A spinning brush at the edge of a floor robot sweeps dirt out of corners into its path. We need the body that holds the bristles. Heights are from the floor, radii from the brush's axis.

- Shaft: 6 mm square below an 8 mm round shoulder at z 13.2, ending at z 9, with an M3 thread in its end. The screw's head is 5.6 mm across and 2.4 high, and must not drag on the floor.
- Robot's underside: a round well, 28 mm across, from z 10.5 up to z 15; in its middle the gearbox's nose, 18 mm across, comes down to z 14; elsewhere nothing lower than z 10 within radius 42.
- Three bought bristle tufts, 53 mm long, with flat roots of 3.8 x 2.2 mm lying at z 6.5. Their tips must sweep at radius 83.
- 330 rpm; 0.03 N·m in use, 0.1 N·m when a tuft catches.
- It meets chair legs and cables, and hair must not reach the shaft. The user replaces it.
- 50,000 a year, plus spares.

Bristles alone from hub to tip would be too limp, and stiff arms would snap on a chair leg. So the body is TPU, moulded over the tufts' roots: three flexible arms, 6.2 x 4.2 mm, reach radius 38 and hold 8 mm of each tuft. The tufts start at radius 30 and so end at 83.

If one tip catches, 0.1 / 0.083 = 1.2 N acts there. At the hub, 70 mm inward, that makes 84 N·mm and about 3.5 MPa: the arm bends and recovers.

The 26 mm hub rises to z 13, into the well, with 1 mm of gap all round, which slows hair but doesn't stop it. A 6.2 mm square socket, 4 mm deep, takes the shaft. The screw clamps the 2 mm floor below it, and its head sits in a 6.4 mm recess above the hub's lower face at z 4.1. A ring groove in the top keeps the walls even.

A hair is under 0.1 mm thick, and the way in is 1 mm wide, also between the hub's top and the gearbox's nose. So a ring of soft felt, 12 mm outside, 8.5 mm inside and 1.5 mm thick, is glued on the socket's rim, where it clears the shaft's shoulder; the nose squeezes it to 1 mm, which closes the way to the shaft. The felt turns with the brush and rubs on the nose: at about 3 N and a friction of 0.3, 5 mm from the axis, that takes 4.5 N·mm, or 0.0045 N·m on top of the 0.03 in use. Every spare brush brings a new ring. Like the tufts, the felt is a piece of its own, and the program draws only the body.

The part in CadQuery (millimetres):

```python
"""Side brush."""

import math
import cadquery as cq

DRAFT = 1
PLAY = 0.2
BELLY_Z = 10
BRUSH_ARMS = 3
BRUSH_HUB_R, BRUSH_ARM_R, BRUSH_Z = 13, 38, 6.5
TUFT = (BRUSH_ARM_R - 8, 3.8, 2.2, BRUSH_Z)  # radius, width, thickness, z
BRUSH_SQUARE = 6
BRUSH_SEAT_Z = 7
BRUSH_SHAFT_Z = 9

half, top = BRUSH_SQUARE / 2 + 0.1, BELLY_Z + 3
bottom = BRUSH_Z - 2.4

# hub
brush = (
    cq.Workplane("XZ")
    .polyline([
        (0, bottom),
        (BRUSH_HUB_R - 4, bottom),
        (BRUSH_HUB_R, BRUSH_Z),
        (BRUSH_HUB_R - PLAY, top),
        (0, top),
    ])
    .close()
    .revolve(360, (0, 0, 0), (0, 1, 0))
    .faces("<Z").edges().fillet(4)
)

# arms, widest at mid height, each with a pocket for its tuft
arm_start = BRUSH_HUB_R - 4
arm_plane = cq.Workplane("XY", origin=((arm_start + BRUSH_ARM_R) / 2, 0, BRUSH_Z))
arm = (
    arm_plane.rect(BRUSH_ARM_R - arm_start, 6.2).extrude(2.1, taper=8)
    .union(arm_plane.rect(BRUSH_ARM_R - arm_start, 6.2).extrude(-2.1, taper=8))
)
x, w, t, z = TUFT
tuft = (
    cq.Workplane("YZ", origin=(x, 0, z))
    .rect(w, t)
    .extrude(BRUSH_ARM_R + 1 - x)
    .edges("|X").fillet(t / 3)
)
arm = arm.cut(tuft)
for i in range(BRUSH_ARMS):
    brush = brush.union(arm.rotate((0, 0, 0), (0, 0, 1), i * 360 / BRUSH_ARMS))

# ring groove around the shaft boss
groove_z = BRUSH_SHAFT_Z - 1.4
groove_outer, groove_inner = BRUSH_HUB_R - 2.2, (BRUSH_SQUARE + 6.6) / 2
slope = (top - groove_z) * math.tan(math.radians(DRAFT))
groove = (
    cq.Workplane("XZ")
    .polyline([
        (groove_inner, top),
        (groove_outer, top),
        (groove_outer - slope, groove_z),
        (groove_inner + slope, groove_z),
    ])
    .close()
    .revolve(360, (0, 0, 0), (0, 1, 0))
)
brush = brush.cut(groove)

# a felt ring, 12 x 8.5 x 1.5, is glued on the rim and keeps hair out
square = (
    cq.Workplane("XY", origin=(0, 0, top))
    .placeSketch(cq.Sketch().rect(2 * half, 2 * half).vertices().fillet(0.4))
    .extrude(BRUSH_SHAFT_Z - top, taper=DRAFT)
)
brush = brush.cut(square)

# screw head seat and screw hole
seat = (
    cq.Workplane("XY", origin=(0, 0, bottom))
    .circle(6.4 / 2)
    .extrude(BRUSH_SEAT_Z - bottom, taper=DRAFT)
)
screw = (
    cq.Workplane("XY", origin=(0, 0, BRUSH_SEAT_Z))
    .circle(3.3 / 2)
    .extrude(top - BRUSH_SEAT_Z)
)
brush = brush.cut(seat).cut(screw)

result = brush
```
